The blade is the working edge of a press brake box punch: it bends tubes in 86°, 12 mm V-dies at up to 150 N/mm, then swings aside so that a tube 42 mm square inside, standing on its corner, slides off the free end. From the hinge end (x = 0) and tip (z = 0), a 70 x 28 mm block sits on top at z = 48, centred on x = 35, with a 12 mm shaft end 20 mm deep, two M6 screws 36 mm apart reaching 14 mm down, and an M8 x 10 cross screw from the front at z = 38; a support covers x = 380 to 450, give or take 8 mm, with a 6 mm sprung ball at x = 415 reaching 1.7 mm below z = 48 and a stop behind. An M8 handle stud enters the free end 20 mm deep at z = 36 (100 blades a year).

Between block and support the blade is a 310 mm beam: 150 × 310²/8 = 1.8 kN m, taken as 1.9, or about 360 N/mm² at the tip. Tempered C45 with a yield of 500 carries that. It is milled from bar, and tip and top are hardened and ground.

The tube's inner diagonal is 59.4 mm. A plain 28 x 48 mm section would need 62, so 10 mm bevels run from x = 70 to the free end and bring it to 52. They leave an 8 mm land for the support.

The tip is 86° with a 1 mm radius; above 6.5 mm the flanks narrow to 82° to clear the sheet.

A vee notch for the ball is 16 mm longer than it is wide, which covers the support's 8 mm either way. It lies 0.4 mm off centre, so the ball pushes the blade to its stop. A 30° ramp behind it lifts the ball on closing. Top holes are relieved for 3 mm, below the hard skin.

CAD program (build123d, mm):

```python
"""Blade."""

import math
from build123d import *

LENGTH = 450
WIDTH = 70  # uprights, swivel block and stop plate
THICK = 28
EDGE = 0.5
PITCH = {6: 1, 8: 1.25, 10: 1.5}  # ISO metric coarse threads
CLEARANCE = {6: 6.6, 10: 11, 12: 13}  # clearance holes
SKIN = 3  # no hardening goes deeper; threads and reamed seats begin under it
BLADE_H = 48
TIP_ANGLE, TIP_R = 86, 1
LAND_H = 6.5  # hardened and ground
FLANK_ANGLE = 82  # above the land the flanks fall away from the sheet
BEVEL = 10
BLOCK_H = 50
BOLT_D = 6
BOLT_L = 55
BOLT_SUNK = 9
BOLT_SPACING = 36
CROSS_D, CROSS_Z = 8, 38
SPIGOT_D = 12
SPIGOT_L = 20
NOTCH_L, NOTCH_W, NOTCH_DEPTH = 16, 6, 2  # a vee along the blade: the support may stand 8 to either side
NOTCH_OFFSET = 0.4  # off centre, so the ball presses the blade to the plate
RAMP_W, RAMP_ANGLE, RIDGE = 8, 30, 0.2  # lifts the ball over a ridge into the notch as the blade closes
HANDLE_Z = 36
STUD_D = 8
STUD_L = 20
PIVOT_X, SUPPORT_X = WIDTH / 2, LENGTH - WIDTH / 2
APEX_Z = TIP_R - TIP_R / math.sin(math.radians(TIP_ANGLE / 2))  # where the two lands would meet
LAND_Y = (LAND_H - APEX_Z) * math.tan(math.radians(TIP_ANGLE / 2))
FLANK_Z = LAND_H + (THICK / 2 - LAND_Y) / math.tan(math.radians(FLANK_ANGLE / 2))
RAMP_Y = NOTCH_W / 2 - NOTCH_OFFSET + RIDGE + RAMP_W / 2
BOLT_THREAD = BOLT_L + BOLT_SUNK - BLOCK_H + 2
STUD_THREAD = STUD_L + 2


def tapped_hole(d, depth):
    Hole(d / 2, depth)
    Hole(round(d - PITCH[d], 1) / 2, depth + 3 * PITCH[d])


with BuildPart() as blade:
    with BuildSketch(Plane.YZ) as section:
        Polygon((0, APEX_Z), (LAND_Y, LAND_H), (THICK / 2, FLANK_Z), (THICK / 2, BLADE_H), (0, BLADE_H), align=None)
        mirror(about=Plane.YZ)
        fillet(section.vertices().sort_by(Axis.Y)[0], TIP_R)
    extrude(amount=LENGTH)
    with BuildSketch(Plane.YZ.offset(WIDTH)):  # bevels make room for the closing flanges
        Polygon((THICK / 2, BLADE_H - BEVEL), (THICK / 2, BLADE_H), (THICK / 2 - BEVEL, BLADE_H), align=None)
        mirror(about=Plane.YZ)
    extrude(amount=LENGTH - WIDTH, mode=Mode.SUBTRACT)
    ends = blade.edges().filter_by(lambda e: not EDGE < e.center().X < LENGTH - EDGE and e.center().Z > FLANK_Z)
    seat = blade.edges().filter_by(Axis.X).group_by(Axis.Z)[-1].group_by(Axis.X)[0]
    chamfer(ends + seat, EDGE)
    with Locations((PIVOT_X, 0, BLADE_H)):
        CounterBoreHole(SPIGOT_D / 2, CLEARANCE[SPIGOT_D] / 2, SKIN, SPIGOT_L + 2)
        with GridLocations(BOLT_SPACING, 0, 2, 1):
            tapped_hole(BOLT_D, BOLT_THREAD)
            Hole(CLEARANCE[BOLT_D] / 2, SKIN)
    with Locations(Plane((PIVOT_X, -THICK / 2, CROSS_Z), z_dir=(0, -1, 0))):
        Hole(CROSS_D / 2, THICK / 2)
    with Locations(Plane((LENGTH, 0, HANDLE_Z), z_dir=(1, 0, 0))):
        tapped_hole(STUD_D, STUD_THREAD)
    for y, width, slope in [(-NOTCH_OFFSET, NOTCH_W, 45), (RAMP_Y, RAMP_W, RAMP_ANGLE)]:
        with BuildSketch(Plane((SUPPORT_X, y, BLADE_H))):
            SlotCenterToCenter(NOTCH_L, width)
        extrude(amount=-NOTCH_DEPTH, taper=90 - slope, mode=Mode.SUBTRACT)

result = blade.part
```
